Some users of an enrober add a second trough or a decorating head. These slide onto a peg on the cabinet wall, which is the part wanted here.
- The wall is 2 mm stainless sheet with one 6.6 mm hole on the peg's axis. The cabinet behind it is open during assembly.
- Accessories have a 16 mm bore.
- When none is fitted, a protective sleeve covers the peg. Its bore is 16 mm and 84 mm deep, and its mouth must seat on the wall.
- A thumb screw in the sleeve presses on the peg 18 mm from the wall.
- Allow 40 N of accessory weight, acting 80 mm out from the wall.
- Chocolate splashes and washing water reach this side of the wall.
- 40 machines a year, one peg each.

Accessories must slide on by hand and sit firmly, so the peg is a plain cylinder, turned from stainless 304 to 15.9 mm. That leaves 0.1 mm of play in a 16 mm bore.

It is 80 mm long. The sleeve is 84 mm deep, so its mouth reaches the wall before its floor meets the peg. The free end is chamfered over 1 mm to find the bore.

The foot is faced and tapped M6, 16 mm deep, for a screw from inside the cabinet. The washed side then has no screw head, and the hole is covered by the peg itself. The foot is also the weakest section: 40 × 80 = 3,200 N mm over 387 mm³ is 8 MPa. The same moment, tilting the peg about its edge, pulls on the screw with 3,200 / 7.95 = 400 N, which an M6 carries easily.

CAD program (CadQuery, mm):

```python
"""Accessory peg. Carries a second trough or a decorating head; its sleeve keeps it clean."""

import cadquery as cq

TAPPED = {5: 14, 6: 16, 8: 20, 10: 25}  # depth of a blind tapped hole
PEG_D = 16
PEG_L = 80

peg = (
    cq.Workplane("XZ")
    .polyline([
        (6 / 2, 0),
        ((PEG_D - 0.1) / 2, 0),
        ((PEG_D - 0.1) / 2, PEG_L - 1),
        ((PEG_D - 2) / 2, PEG_L),
        (0, PEG_L),
        (0, TAPPED[6]),
        (6 / 2, TAPPED[6]),
    ])
    .close()
    .revolve(360, (0, 0), (0, 1))
)

result = peg
```
